The catching surface of a camera insect trap is a replaceable flat piece that insects stick to. Please design it; dimensions are from its centre.

It drops into a pan between fences whose inner faces stand 85.5 mm to left and right and 73 mm to front and rear. A post 11.3 mm thick comes up through the middle. A lure holder 20 mm across sits on that post, 4.3 mm above the glue, and should keep the piece from falling out. Four bearers, 44 mm apart, support it from below.

The camera looks straight down and sees 209 x 156 mm. All of the glue must lie within that field, and at least 180 cm² is needed. Fingers need somewhere dry to grip. The catch weighs up to 0.5 N. Air is damp, -10 to 55 °C. First fitting takes 2,000 a year.

Damp air rules out plain card, which would swell and curl out of focus. I use 0.5 mm polypropylene film, die-cut from stock that already carries its glue.

The sheet is 170 x 145 mm, which leaves 0.5 mm to each fence. The glue is a 145 mm square, 210 cm² before the centre hole, and lies inside the camera's 156 mm short side. The remaining 12.5 mm at each end stays dry for the fingers.

The 14 mm hole clears the post by over 1 mm all round, yet is small enough for the 20 mm lure holder to overlap its edge and keep the sheet in. Corners are rounded to 2 mm.

With 0.5 N spread over it, the film sags about 0.07 mm between bearers (5wL⁴/384EI over 44 mm), which does not matter to the picture.

The part in build123d (millimetres):

```python
"""Sticky sheet. Drops in between the pan's fences, over the lure holder's post. The glue on its upper face is left undrawn"""

from build123d import *

SHEET_L, SHEET_W, SHEET_T, SHEET_R, SHEET_HOLE = 170, 145, 0.5, 2, 14


def oblong(length, width, x=0, y=0, z=0, radius=0):
    with BuildSketch(Plane.XY.offset(z)) as plan:
        with Locations((x, y)):
            RectangleRounded(length, width, radius) if radius else Rectangle(length, width)
    return plan.sketch


with BuildPart() as sheet:
    extrude(oblong(SHEET_L, SHEET_W, radius=SHEET_R), amount=SHEET_T)
    Hole(SHEET_HOLE / 2)

result = sheet.part
```
